The backing pad of an orbital sander screws onto this part, which turns freely in a ball bearing. Taking the pad's top face as zero, the bearing (12 mm bore) lies from 8.4 to 20.4 mm up, with a circlip round its lower rim that leaves 21 mm free; the carrier ends 5 mm above the pad, a rubber friction ring further out, whose soft lip touches the pad, leaves 3 mm for a tool to slide in, and a screw head sits at 24 mm. The pad's stud is 5/16-24 UNF and 10 mm long, the load is 80 N at the pad's edge, 62.5 mm out, with 64 N sideways 24 mm below the bearing and another 120 N, from the pad's orbit, 14 mm below it, and a worker must be able to hold the part while changing pads in dusty air; 300 a year.

Changing a pad means holding this part in a 5 mm gap. I put a 17 mm head there, 4 mm high, with two flats 14 mm apart for a thin spanner, at most 2.5 mm thick so that it passes under the friction ring.

Above it a 13.8 mm neck passes the circlip and forms the shoulder under the bearing. The 12 mm shank is a light press fit in the inner ring, and a shaft circlip in an 11.5 mm groove holds it from above. The end stops at 22.9 mm, just under the screw head.

The weak section is where the shank leaves the bearing, because the pad's thread runs up inside it. Edge load, friction and the pad's orbit bend it with 5.0 + 1.6 + 1.7 = 8.3 N m. On 12 mm outside and 7.9 mm inside that is 60 MPa, well within stainless 303, which also turns cleanly and won't rust onto the stud. The thread is 13 mm deep, so the pad seats on the head before its stud bottoms.

CAD program (CadQuery, mm):

```python
"""Pad spindle."""

import cadquery as cq

PRESS = 0.005
SENSOR_END = -88
FRAME_PLATE = 10
SANDER_MOTOR_LENGTH = 42
MOTOR_PILOT_LENGTH = 2.5
MOTOR_FACE = SENSOR_END - FRAME_PLATE - MOTOR_PILOT_LENGTH - 0.5 - SANDER_MOTOR_LENGTH
SKIRT_TOP = MOTOR_FACE - FRAME_PLATE
SKIRT_WALL = 3
SPINDLE_D = 17
SPINDLE_FLATS = 14
SPINDLE_HEAD = 4
CRANK_TOP = SKIRT_TOP - SKIRT_WALL - 1
CRANK_END = CRANK_TOP - 29
PAD_BEARING_BORE, PAD_BEARING_WIDTH = 12, 12
BORE_CLIP_GROOVE_WIDTH, BORE_CLIP_EDGE = 1.3, 2.1  # DIN 472
SHAFT_CLIP_GROOVE, SHAFT_CLIP_GROOVE_WIDTH, SHAFT_CLIP_EDGE = 11.5, 1.1, 1.4  # DIN 471
PAD_BEARING_Z = CRANK_END + BORE_CLIP_EDGE + BORE_CLIP_GROOVE_WIDTH
PAD_BEARING_END = PAD_BEARING_Z + PAD_BEARING_WIDTH
PAD_STUD = 7.94
PAD_TOP = CRANK_END - 5


def make_pad_spindle():
    """Pressed into its bearing under a circlip; takes the pad's 5/16-24 UNF stud. A flat spanner slides under the friction ring to hold it.
    The pad's top face lies at z = -191, and z points up from it into the bearing"""
    r, core = PAD_BEARING_BORE / 2 + PRESS, 6.9 / 2
    neck, groove = SPINDLE_FLATS / 2 - 0.1, SHAFT_CLIP_GROOVE / 2
    groove_top = PAD_BEARING_END + SHAFT_CLIP_GROOVE_WIDTH
    top = groove_top + SHAFT_CLIP_EDGE
    head, head_top, chamfer = SPINDLE_D / 2, PAD_TOP + SPINDLE_HEAD, 0.3
    section = [
        (PAD_STUD / 2, PAD_TOP),
        (head - chamfer, PAD_TOP),
        (head, PAD_TOP + chamfer),
        (head, head_top - chamfer),
        (head - chamfer, head_top),
        (neck, head_top),
        (neck, PAD_BEARING_Z),
        (r, PAD_BEARING_Z),
        (r, PAD_BEARING_END),
        (groove, PAD_BEARING_END),
        (groove, groove_top),
        (r, groove_top),
        (r, top - chamfer),
        (r - chamfer, top),
        (core, top),
        (core, PAD_TOP + 13),
        (PAD_STUD / 2, PAD_TOP + 13),
    ]
    flats = cq.Workplane("XY", origin=(0, 0, PAD_TOP)).box(2 * SPINDLE_D, SPINDLE_FLATS, 4 * SPINDLE_D)
    return (
        cq.Workplane("XZ")
        .polyline(section)
        .close()
        .revolve(360, (0, 0, 0), (0, 1, 0))
        .intersect(flats)
    )


result = make_pad_spindle()
```
